This link joins two parallel joints of a robot, 1,075 mm apart. It bolts to the output faces of two reducers, both on the same side. The first face is 310 mm across, with a 130 mm centring recess and 18 M16 threads in three groups, at radii of 86 and 118 mm. The second lies 10 mm lower and is 236 mm across, with a 110 mm recess and 18 M12 at 76 and 102 mm. Peak torques are 17,400 and 9,300 N m. With the robot on its side, the second joint also loads the link crosswise with 4.1 kN and 3.7 kN m. The next link sweeps 10 mm below the second face. Rubber buffers about 270 and 280 mm from the first axis must catch the link at both ends of its swing. It also carries a cable harness on two M10 clamps, and a 25 mm pin 218 mm from the first axis. Each reducer's face has an 8 mm pin hole too, at radii of 135 and 98 mm, and its grease passes through the middle of the link's hub to an M10 plug. Twelve a year.

Torque and crosswise bending together call for a closed, hollow section. A cored sand casting in ductile iron gives one, with 11 mm walls and solid hubs.

The screws carry torque by friction. Eighteen M16 at about 120 kN each give 18 x 120 x 0.15 x 0.107 = 35 kN m, twice the peak. Each hub has a 6 mm spigot to centre it and a reamed 8 mm hole for a pin that sets its angle. The screw heads lie in ribbed dishes.

The core hangs in two windows of 100 x 140 mm on the inner side. Beside the upper one the section is about 85 mm deep, and crosswise bending of 3.7 + 4.1 x 0.33 = 5.1 kN m gives about 45 MPa.

A block in front and a lug behind meet the buffers. The lug is also bored for a 25 mm pin. Two M10 threads in the inner wall take the harness clamps.

The part in CadQuery (millimetres):

```python
"""Lower arm. The first joint (J2, axis 2) turns about y through the origin, and the second (J3, axis 3) lies 1075 along z.
The faces that bolt to the reducers lie at y = 200 and 190 and look toward -y, which is down in the brief and the link's inner side."""

import math
import cadquery as cq

ARM_LENGTH = 1075
SLIP = 0.04
STOCK, SPOT = 3, 2  # machining stock on castings, a spot face's depth
PITCH = {10: 1.5}
TAP_DRILL = {10: 8.5}
CLEAR = {12: 13.5, 16: 17.5}
HEAD = {12: 18, 16: 24}  # ISO 4762
X, Y, ORIGIN = cq.Vector(1, 0, 0), cq.Vector(0, 1, 0), cq.Vector(0, 0, 0)
XY = cq.Plane(ORIGIN, X, cq.Vector(0, 0, 1))


def facing(way, at=ORIGIN):
    """The plane through a point that looks along way; its x is the piece's x, or y if it looks along x."""
    return cq.Plane(at, Y if abs(way.x) > 0.9 else X, way)


def polar(radius, angle):
    return radius * math.cos(math.radians(angle)), radius * math.sin(math.radians(angle))


def spots(plane, points, z=0):
    return [plane.toWorldCoords((x, y, z)) for x, y in points]


def outline(corners, radius=0):
    """A closed wire; a corner is (x, y), or (x, y, its own radius)."""
    points = [c[:2] for c in corners]
    if sum(a[0] * b[1] - a[1] * b[0] for a, b in zip(points, points[1:] + points[:1])) < 0:
        points.reverse()
    face = cq.Face.makeFromWires(cq.Wire.makePolygon([cq.Vector(x, y, 0) for x, y in points], close=True))
    for x, y, *own in corners:
        r = own[0] if own else radius
        if r:
            corner = cq.Vector(x, y, 0)
            nearest = min(face.Vertices(), key=lambda v: (v.Center() - corner).Length)
            face = face.fillet2D(r, [nearest])
    return face.outerWire()


def prism(wire, z0, z1, plane, draft):
    """A drafted solid from z0 to z1 of a plane; it narrows toward z1."""
    place = cq.Location(plane)
    end = wire.offset2D(-abs(z1 - z0) * math.tan(math.radians(draft)), "intersection")[0]
    sections = [wire.moved(place * cq.Location((0, 0, z0))), end.moved(place * cq.Location((0, 0, z1)))]
    return cq.Workplane(obj=cq.Solid.makeLoft(sections))


def turned(profile, plane=XY):
    """Revolves a half section of (radius, z) about a plane's normal."""
    section = cq.Plane(plane.origin, plane.xDir, -plane.yDir)
    wire = outline(profile).moved(cq.Location(section))
    return cq.Workplane(section).add(wire).toPending().revolve(360, (0, 0, 0), (0, 1, 0))


def land(way, at, d, inner=0, over=STOCK + 1):
    """What is machined off above a round face."""
    return turned([(d / 2, 0), (d / 2, over), (inner / 2, over), (inner / 2, 0)], facing(way, at))


def holes(way, points, profile):
    hole = turned(profile).val()
    return cq.Workplane(obj=cq.Compound.makeCompound([hole.moved(cq.Location(facing(way, p))) for p in points]))


def seat(way, points, d, over):
    """A spot face or counterbore with its floor at the points."""
    return holes(way, points, [(0, 0), (d / 2, 0), (d / 2, over), (0, over)])


def drill_tip(d):
    return d / 2 / math.tan(math.radians(59))


def drill(way, points, d, depth):
    return holes(way, points, [(0, -depth - drill_tip(d)), (d / 2, -depth), (d / 2, 0), (0, 0)])


def tap(way, points, d, depth, through=False):
    core, deep = TAP_DRILL[d], depth + 2 * PITCH[d]
    rest = [(0, -depth)] if through else [(0, -deep - drill_tip(core)), (core / 2, -deep), (core / 2, -depth)]
    return holes(way, points, [*rest, (d / 2, -depth), (d / 2, 0), (0, 0)])


SIDE = facing(-Y)  # sketches in x and z; its heights are -y
END = facing(X)  # sketches in y and z


def groups(start, radii, spread):
    """Three groups of holes, as on a cycloidal reducer's output face."""
    return [polar(r, start + 120 * g + a) for g in range(3) for r, angles in zip(radii, spread) for a in angles]


class Reducer:
    def __init__(self, out, carrier, pilot, hub_screw, hub_start, hub_screws):
        self.out, self.carrier, self.pilot = out, carrier, pilot
        self.hub_screw, self.hub_start, self.hub_screws = hub_screw, hub_start, hub_screws


SIX = ((-14, 14), (-30, -10, 10, 30))
R2 = Reducer(95, 310, 130, 16, 10, groups(10, (86, 118), SIX))
R3 = Reducer(80, 236, 110, 12, -22, groups(-22, (76, 102), SIX))
PILOT_DEPTH = 6
DOWEL_D = 8


def dowel_point(r):
    """The spigot centres a hub on its reducer, and one diamond pin clocks it."""
    return polar(r.carrier / 2 - 20, r.hub_start + 60)


J2_SEAT = 105
PIN_D = 25
PLUG_SEAT = 22
ARM_PARTING, ARM_WALL, ARM_DRAFT, DISH_RADII = 232, 11, 2, (156, 130)
J2_HUB, J3_HUB = J2_SEAT + R2.out, 190  # its two mounting faces
J2_FLOOR, J3_FLOOR, HUB_RADII, BOSS_RADII = 244, 223, (216, 178), (202, 160)  # radii at axes 2 and 3, inboard and outboard
ARM_OUTER = [(-230, 258), (320, 370, 60), (400, 370, 60), (850, 282, 60), (915, 264, 60), (1300, 254)]  # (z, y) of its outer face
ARM_INNER = [(1300, 196), (885, 196, 80), (760, 218, 200), (380, 218, 200), (215, 206, 80), (-230, 206)]
ARM_PIN, ARM_PIN_SEAT, LUG_CORE, DISH_BOSS = (-208, 65), 319, 66, 20
ARM_TOOLING = cq.Vector(222, 186, 236)  # a hole through the stop block, for the fixture
ARM_WINDOWS, ARM_WINDOW = [(70, 345), (62, 745)], (100, 140)  # the core hangs in them
ARM_CLAMPS = [cq.Vector(66, 218, z) for z in (440, 520)]  # on the inner face, 95 beyond the circle that the next link's gearbox sweeps
J2_OUTPUT, J3_OUTPUT = facing(Y, (0, J2_HUB, 0)), facing(Y, (0, J3_HUB, ARM_LENGTH))
HUBS = ((J2_OUTPUT, R2, J2_FLOOR, DISH_RADII[0]), (J3_OUTPUT, R3, J3_FLOOR, DISH_RADII[1]))


def arm_plan(low, top):
    """Seen along its axes: straight in front, waisted behind, and round at both hubs."""
    end = ARM_LENGTH + top
    return outline([(low, -low, low - 3), (top, end, top - 3), (-top, end, top - 3), (-top, 1005, 120), (-50, 735, 420), (-50, 262, 230), (-low, 85, 150), (-low, -low, low - 3)])


def arm_section(corners):
    """A section of (z, y) corners, drawn out across the arm's whole width."""
    wire = outline([(y, z, *r) for z, y, *r in corners])
    return cq.Workplane(END).add(wire.moved(cq.Location((-300, 0, 0)) * cq.Location(END))).toPending().extrude(600)


def hub_recess(face, reducer, floor, radius):
    """The dish that holds a hub's screws, with its three ribs."""
    level = floor - face.origin.y
    dish = turned([(0, level), (radius - 8, level, 5), (radius + 22, level + 120), (0, level + 120)], face)
    rib = outline([(radius + 20, 17), (45, 12), (10, 28), (10, -28), (45, -12), (radius + 20, -17)])
    for k in range(3):
        turn = cq.Location((0, 0, 0), (0, 0, 1), reducer.hub_start + 60 + 120 * k)
        dish = dish.cut(prism(rib.moved(turn), level - 1, level + 14, face, 8))
    return dish.cut(turned([(0, level - 1), (36, level - 1), (30, level + DISH_BOSS), (0, level + DISH_BOSS)], face))


def arm_body():
    body = prism(arm_plan(*BOSS_RADII), -ARM_PARTING, -400, SIDE, ARM_DRAFT)
    body = body.union(prism(arm_plan(*HUB_RADII), -ARM_PARTING, -180, SIDE, ARM_DRAFT))
    body = body.intersect(arm_section(ARM_OUTER + ARM_INNER))
    for face, r, _, _ in HUBS:
        body = body.union(turned([(0, 12), (r.carrier / 2 + 12, 12), (r.carrier / 2 + 8, -STOCK), (r.pilot / 2 + STOCK + 1, -STOCK), (r.pilot / 2 + STOCK, -PILOT_DEPTH - STOCK), (0, -PILOT_DEPTH - STOCK)], face))
        body = body.cut(turned([(0, -12), (42, -12), (34, 11, 6), (0, 11)], face))
    lug = facing(Y, (ARM_PIN[0], ARM_PARTING, ARM_PIN[1]))
    body = body.union(turned([(0, -24), (44, -24, 4), (48, 0), (42, 34, 20), (27, 60, 10), (24, ARM_PIN_SEAT + 2 - ARM_PARTING), (0, ARM_PIN_SEAT + 2 - ARM_PARTING)], lug))
    stop = outline([(170, 120), (262, 190), (262, 290), (170, 320)], 12)  # the stop block
    body = body.union(prism(stop, -ARM_PARTING, -186, SIDE, 4))
    body = body.union(prism(stop, -ARM_PARTING, -240, SIDE, 30))
    for hub in HUBS:
        body = body.cut(hub_recess(*hub))
    return body


def arm_window(at):
    x, y = ARM_WINDOW[0] / 2, ARM_WINDOW[1] / 2
    return outline([(x, y), (-x, y), (-x, -y), (x, -y)], 40).moved(cq.Location((*at, 0)))


def arm_room():
    w = ARM_WALL
    plan = outline([(196 - w, 90), (163 - w, 985), (-132 + w, 985), (-46 + w, 730, 420), (-46 + w, 270, 200), (-160 + w, 130)], 15)
    section = [(80, 321 - w), (320, 370 - w, 50), (400, 370 - w, 50), (850, 282 - w), (915, 263 - w), (990, 261 - w), (990, 197 + w), (885, 197 + w), (760, 218 + w, 200), (380, 218 + w, 200), (215, 207 + w), (80, 207 + w)]
    room = prism(plan, -200, -400, SIDE, ARM_DRAFT).intersect(arm_section(section))
    for face, _, floor, radius in HUBS:
        level = floor - face.origin.y
        room = room.cut(turned([(0, 0), (radius + 4, 0), (radius + 6, level), (radius + 36, level + 120), (0, level + 120)], face))
    top = ARM_PIN_SEAT - 63
    tip = LUG_CORE / 2 - (top - 200) * math.tan(math.radians(6))
    room = room.union(turned([(0, 200), (LUG_CORE / 2, 200), (tip, top), (0, top)], facing(Y, (ARM_PIN[0], 0, ARM_PIN[1]))))
    for at in ARM_WINDOWS:
        room = room.union(prism(arm_window(at), -240, -200, SIDE, ARM_DRAFT))
    return room


def hub_cuts(face, r, floor):
    level = floor - face.origin.y
    heads, port = spots(face, r.hub_screws, level - SPOT), spots(face, [(0, 0)], level + DISH_BOSS - SPOT)
    return [land(-Y, face.origin - Y * PILOT_DEPTH, r.pilot + 12), land(-Y, face.origin, r.carrier + 30, r.pilot - SLIP, PILOT_DEPTH + STOCK + 1),
            seat(Y, heads, HEAD[r.hub_screw] + 3, 3), drill(Y, heads, CLEAR[r.hub_screw], level + 1),
            seat(Y, port, PLUG_SEAT, 3), tap(Y, port, 10, 14), drill(Y, spots(face, [(0, 0)], level + DISH_BOSS), TAP_DRILL[10], level + 30)]  # grease way


def arm_cuts():
    pin = [cq.Vector(ARM_PIN[0], ARM_PIN_SEAT, ARM_PIN[1])]
    dowels = [drill(-Y, spots(face, [dowel_point(r)]), DOWEL_D, 15) for face, r, _, _ in HUBS]
    return [drill(-Y, [ARM_TOOLING], 8, 60), *dowels, *hub_cuts(J2_OUTPUT, R2, J2_FLOOR), *hub_cuts(J3_OUTPUT, R3, J3_FLOOR), seat(Y, pin, 50, 3), drill(Y, pin, PIN_D, 62),
            tap(-Y, ARM_CLAMPS, 10, ARM_WALL + 1, True)]


arm = arm_body().cut(arm_room())
for tool in arm_cuts():
    arm = arm.cut(tool)

result = arm
```
